In each shank of a 1.6 kg two-legged robot one cube joins knee, ankle and drive wheel through the robot's common clip, a 17 mm square plate 2.8 mm high, with 45 degree flanks 1.6 mm high and a 10 mm recess 0.6 mm deep, in a 3 mm deep channel. From the cube's centre, with z toward the knee and y toward the other leg, the knee's plate sits at z = 15 mm and slides in from the outer side, the ankle's plate sits at y = 15 mm and slides in from below, and the wheel unit's channel meets the rear at 12 mm, which is +x on the left leg and -x on the right. The knee and the ankle can each jam at 1.9 N m about y, a step puts 15.7 N through the ankle, the wheel bears up to 15.7 N at 55 mm behind and 29 mm outboard of the centre and can jam at 1.3 N m about y, a free channel is wanted at z = -15 mm, and we build 80 a year.

Three clips share one small body, and the shape must serve both legs. Plates on both x sides solve the second point: whichever faces backward takes the wheel unit, which on a smooth floor twists the cube less than the knee does: 15.7 N x 55 mm = 0.86 N m about y, or 1.3 N m when jammed. There the tyre slips before the two add up. As the tyre stands outboard, its load also gives 15.7 N x 29 mm = 0.46 N m about x. Where the loaded tyre catches on an edge, all three can come together: 0.86 + 1.3 = 2.16 N m about y, and with the 0.46 N m about x 2.2 N m, more than the knee's 1.9 N m. The wheel's clip has yet to be tried at that.

- The ankle's channel is open below and closed above. In a step the floor pushes the plate against the closed end, so weight drives the joint home.
- The knee's channel opens outward. It and the ankle's channel each have a tongue that clicks into the plate's recess.
- The cube is printed in ABS standing on its -x side, so that the hollow's gabled roof points up, with both tongues in the layers, so that they bend along them.
- A hollow saves mass. It lies 1 mm off centre, away from the two tongues, and leaves 2.5 mm behind their slots and 3 mm elsewhere.
- The free channel below relies on friction pads, as it normally stays empty.

The part in build123d (millimetres):

```python
"""Shank cube. Plates on +x, -x and -y, sockets on the other three faces."""

import functools
import math
from build123d import *

PLAY = 0.2  # between printed faces that slide together
CLIP_H = 3  # depth of a socket
PLATE = 17
PLATE_EDGE, PLATE_CORNER = 1.2, 1  # its corners are chamfered, to find the socket
UNDERCUT = 1.6  # the 45 degree flank
NECK = PLATE - 2 * UNDERCUT
LIP_LAND = 0.4  # a socket's lips end blunt
SOCKET_HALF = PLATE / 2 + PLAY
SOCKET_FLARE = 2.2  # of each lip, at the mouth
PAD_AT, PAD_L, PAD_RAMP = 5.5, 3, 1.2
PAD_BITE = 0.04  # a spare socket has no tongue, and holds by the friction of its pads
DIMPLE_D, DIMPLE_H, DIMPLE_SLOPE = 10, 0.6, 30  # the round recess in each plate
TONGUE_W, TONGUE_ROOT_T, TONGUE_TIP_T, TONGUE_GAP, TONGUE_ROOM = 7, 2, 1, 1.2, 2.5
KNOB_D, KNOB_PRESS = 1, 0.25  # it is drawn free, and is pressed back so far by the seated plate
CUBE = 24
CUBE_R = 3
CUBE_HOLE, CUBE_HOLE_DEPTH = 5, 12
CORE, CORE_UNDER_TONGUE, ROOF_PITCH = 18, 16, 50  # the cube is hollow
CUBE_FACE = CUBE / 2 + CLIP_H  # centre to a socket's face
X, Y, Z = Vector(1, 0, 0), Vector(0, 1, 0), Vector(0, 0, 1)
BASE = (Align.CENTER, Align.CENTER, Align.MIN)
HANG = (Align.CENTER, Align.CENTER, Align.MAX)


def frame(origin=(0, 0, 0), x=X, z=Z):
    return Plane(origin, x_dir=x, z_dir=z).location


def block(x, y, z):
    """A box between the given pairs of coordinates."""
    (x0, x1), (y0, y1), (z0, z1) = sorted(x), sorted(y), sorted(z)
    return Solid.make_box(x1 - x0, y1 - y0, z1 - z0, Plane((x0, y0, z0)))


def mirrored(half):
    """A closed outline from its points on the +y side."""
    return [*((x, -y) for x, y in half), *reversed(half)]


KNEE_SOCKET, INNER_SOCKET = frame(Z * CUBE_FACE, -Y, Z), frame(Y * CUBE_FACE, -Z, Y)


def slope_run(height):
    return height / math.tan(math.radians(DIMPLE_SLOPE))


@functools.cache
def clip_plate(hook=False):
    """The male clip, standing on z = 0. With hook set, which this cube doesn't use, it has a square shoulder in place of the flank."""
    top = UNDERCUT + PLATE_EDGE
    with BuildPart() as plate:
        with BuildSketch():
            RectangleRounded(NECK, NECK, 1) if hook else Rectangle(NECK, NECK)
        extrude(amount=UNDERCUT, taper=0 if hook else -45)
        with Locations((0, 0, UNDERCUT)):
            Box(PLATE, PLATE, PLATE_EDGE, align=BASE)
        with BuildSketch() as outline:
            Rectangle(PLATE + 2, PLATE + 2)
            chamfer(outline.vertices(), PLATE_CORNER + 2)
        extrude(amount=top, mode=Mode.INTERSECT)
        with Locations((0, 0, top)):
            Cone(DIMPLE_D / 2 - slope_run(DIMPLE_H), DIMPLE_D / 2, DIMPLE_H, align=HANG, mode=Mode.SUBTRACT)
    return plate.part


@functools.cache
def clip_channel(mouth, end, bite, flare=True):
    """The room of a female clip under z = 0; the plate slides in from the face at x = mouth."""
    lip = NECK / 2 + PLAY + LIP_LAND
    with BuildPart() as room:
        with BuildSketch(Plane.YZ.offset(-end)):
            Polygon((0, -CLIP_H), (SOCKET_HALF, -CLIP_H), (SOCKET_HALF, -UNDERCUT), (lip, -LIP_LAND), (lip, 0), (0, 0), align=None)
            mirror(about=Plane.YZ)
        extrude(amount=end + mouth + 1)
        for side in (-1, 1):
            with BuildSketch(Plane.XY.offset(-LIP_LAND)):
                crest, foot = side * (lip - PLAY - bite), side * (lip + PLAY)
                for x in (-PAD_AT, PAD_AT):
                    Polygon((x - PAD_L / 2, crest), (x + PAD_L / 2, crest), (x + PAD_L / 2 + 2 * PAD_RAMP, foot), (x - PAD_L / 2 - 2 * PAD_RAMP, foot), align=None)
            extrude(amount=math.sqrt(2) * UNDERCUT, dir=(0, side, -1), mode=Mode.SUBTRACT)
        if flare:
            with BuildSketch():
                Polygon(*mirrored([(mouth - SOCKET_FLARE - 1, lip - 1), (mouth, lip + SOCKET_FLARE), (mouth + 1, lip + SOCKET_FLARE)]), align=None)
            extrude(amount=CLIP_H, dir=-Z)
    return room.part


def spare_socket(mouth, end=PLATE / 2, flare=True):
    return clip_channel(mouth, end, PAD_BITE, flare)


@functools.cache
def clip_socket(mouth=CUBE / 2, end=PLATE / 2, turn=0):
    """A channel with a tongue in its floor. One that runs through has a low stop. The tongue's root lies toward the mouth, unless it is turned."""
    knob_h = CLIP_H - UNDERCUT - PLATE_EDGE + DIMPLE_H + KNOB_PRESS
    knob_r = KNOB_D / 2 + slope_run(knob_h)
    knob_x = slope_run(DIMPLE_H) + KNOB_D / 2 - DIMPLE_D / 2
    root, tip, half = PLATE / 2 - knob_x, -knob_r - PLAY, TONGUE_W / 2
    with BuildPart() as slot:  # from the knob, on the floor
        add(block((tip - TONGUE_GAP, root), (-half - TONGUE_GAP, half + TONGUE_GAP), (-TONGUE_ROOM, TONGUE_TIP_T)))
        with BuildSketch(Plane.XZ):
            Polygon((tip, 0), (tip, -TONGUE_TIP_T), (0, -TONGUE_TIP_T), (root, -TONGUE_ROOT_T), (root, 0), align=None)
        extrude(amount=half, both=True, mode=Mode.SUBTRACT)
    with BuildPart() as room:
        add(clip_channel(mouth, end, 0))
        with Locations(Location((knob_x, 0, -CLIP_H), (0, 0, turn))):
            add(slot.part)
            Cone(knob_r, KNOB_D / 2, knob_h, align=BASE, mode=Mode.SUBTRACT)
        if end > PLATE / 2:
            add(block((-end, -PLATE / 2), (-5, 5), (-CLIP_H, -UNDERCUT)), mode=Mode.SUBTRACT)
    return room.part


def core(length, width, height):
    """A hollow whose gabled roof is printed without support. The roof points to the hollow's own +z, which is turned to the cube's +x."""
    eaves = height / 2 - width / 2 * math.tan(math.radians(ROOF_PITCH))
    with BuildPart() as room:
        with BuildSketch(Plane.YZ):
            Polygon((-width / 2, -height / 2), (width / 2, -height / 2), (width / 2, eaves), (0, height / 2), (-width / 2, eaves), align=None)
        extrude(amount=length / 2, both=True)
    return room.part


CORE_SHIFT = (CORE_UNDER_TONGUE - CORE) / 2  # away from each socket

with BuildPart() as cube:
    add(block((-CUBE / 2, CUBE / 2), (-CUBE / 2, CUBE_FACE), (-CUBE_FACE, CUBE_FACE)))
    fillet(cube.edges(), CUBE_R)
    with Locations(*[frame(way * CUBE / 2, Z, way) for way in (X, -X, -Y)]):
        add(clip_plate())
    with Locations(KNEE_SOCKET):
        add(clip_socket(), mode=Mode.SUBTRACT)
    with Locations(INNER_SOCKET):
        add(clip_socket(CUBE_FACE), mode=Mode.SUBTRACT)
    with Locations(frame(-Z * CUBE_FACE, -Y, -Z)):
        add(spare_socket(CUBE / 2), mode=Mode.SUBTRACT)
        Hole(CUBE_HOLE / 2, CUBE_HOLE_DEPTH)
    with Locations(frame((Y + Z) * CORE_SHIFT, Z, X)):
        add(core(CORE_UNDER_TONGUE, CORE_UNDER_TONGUE, CORE), mode=Mode.SUBTRACT)

result = cube.part
```
